Background: a crank in a toy's hollow side wall is driven by a wooden pinion, and this gear takes the drive. Datum: the crank axis.

- Pinion: 12 teeth, module 2, 20 degrees, profile shift +0.3, teeth thinned by 0.25 mm, 9 mm thick, its axis 33.5 mm away.
- The crank must turn 1.75 times slower than the pinion.
- The gear sits on a wooden key with a section of 7.5 x 6 mm. The key's long side is turned 22.5 degrees from the line of the crank pins.
- Crank pins sit in discs on either side, 9 mm from the axis and opposite each other. A rod must reach the back of each pin through the gear, to drive out a broken one.
- A 3 mm flange lies against each of its two faces, and all three must turn freely in a gap of 10.2 mm.
- The pinion gives up to 0.12 N m when a leg is blocked. Normal speed is 45 rpm, in dry rooms.
- 8,000 a year.

The ratio sets 12 x 1.75 = 21 teeth. At module 2 the gear is 46 mm over its tips and 37 mm at the roots, which leaves 0.4 mm between tips and roots on both wheels at 33.5 mm.

With both flanges, a single 3 mm MDF board leaves 1.2 mm of the gap free, and a laser cuts teeth, key hole and rod holes in one pass. The pinion is wider than the gear, so the mesh stays full when the crank floats sideways.

When a leg is blocked one tooth may carry 0.12/0.012 = 10 N at its tip. The tooth is 3.3 mm thick at the base circle, 3.3 mm below the tip: 10 x 3.3 / (3 x 3.3²/6) = 6 MPa, against about 23 for MDF. The gaps end in full rounds, without a sharp corner to start a crack. Each tooth is thinned by 0.25 mm for backlash.

The key hole is 7.65 x 6.25 mm, and two 4 mm holes at 9 mm let the rod through.

CAD program (build123d, mm):

```python
"""Crank gear."""

from math import acos, cos, degrees, pi, radians, sin, tan
from build123d import *

BOARD = 3  # the thinnest stock MDF
BOARD_TOL = 0.2  # MDF to 6 mm is sold this much over or under its thickness (EN 622-1)
FIT = 0.15  # a slot or square hole is this much over the cut width of the tab that is glued in it
BOARD_FIT = BOARD_TOL + 0.05  # and this much over the board's thickness
CRANK_THROW = 9
DRIFT_HOLE = 4  # through flanges and gear, behind each crank pin
KEY_W = 6  # square at its ends, so cut from 6 mm board
KEY_HOLE = KEY_W + BOARD_FIT
KEY_BODY_W = 7.5  # between its shoulders
KEY_TURN = 22.5  # from the line of the crank pins
MODULE = 2  # the finest for laser-cut teeth
PRESSURE_ANGLE = 20
GEAR_TEETH = 21
THINNING = 0.25  # of each tooth, for backlash


def polar(radius, angle, centre=(0, 0)):
    return (centre[0] + radius * cos(radians(angle)), centre[1] + radius * sin(radians(angle)))


def board(outline, thickness=BOARD):
    """A piece cut from the board."""
    with BuildPart() as piece:
        extrude(outline.sketch, thickness / 2, both=True)
    return piece.part


def involute_wheel(teeth, shift=0.0):
    """A spur wheel with a tooth on +x. Each flank is two arcs on the involute; the roots are fully round."""
    pitch_r = MODULE * teeth / 2
    base_r = pitch_r * cos(radians(PRESSURE_ANGLE))
    tip_r = pitch_r + MODULE * (1 + shift)
    root_r = pitch_r - MODULE * (1.25 - shift)
    thickness = MODULE * (pi / 2 + 2 * shift * tan(radians(PRESSURE_ANGLE))) - THINNING

    def involute(radius):
        pressure = acos(min(base_r / radius, 1))
        return tan(pressure) - pressure

    radii = [base_r + (tip_r - base_r) * (k / 4) ** 1.5 for k in range(5)]
    flank = [(r, degrees(thickness / (2 * pitch_r) + involute(pitch_r) - involute(r))) for r in radii]
    step = 360 / teeth
    with BuildSketch() as wheel:
        with BuildLine():
            for tooth in range(teeth):
                middle = tooth * step
                for way in (-1, 1):
                    points = [polar(r, middle + way * half) for r, half in flank]
                    ThreePointArc(points[:3])
                    ThreePointArc(points[2:])
                Line(polar(tip_r, middle - flank[-1][1]), polar(tip_r, middle + flank[-1][1]))
                ThreePointArc(polar(base_r, middle + flank[0][1]), polar(root_r, middle + step / 2), polar(base_r, middle + step - flank[0][1]))
        make_face()
    return wheel.sketch


def crank_openings():
    """For the key's body, and for a drift that reaches each crank pin through the empty square hole of the other disc."""
    with BuildSketch() as openings:
        Rectangle(KEY_BODY_W + FIT, KEY_HOLE, rotation=KEY_TURN)
        with GridLocations(2 * CRANK_THROW, 0, 2, 1):
            Circle(DRIFT_HOLE / 2)
    return openings.sketch


teeth, openings = involute_wheel(GEAR_TEETH), crank_openings()
with BuildSketch() as outline:
    add(teeth)
    add(openings, mode=Mode.SUBTRACT)

result = board(outline)
```
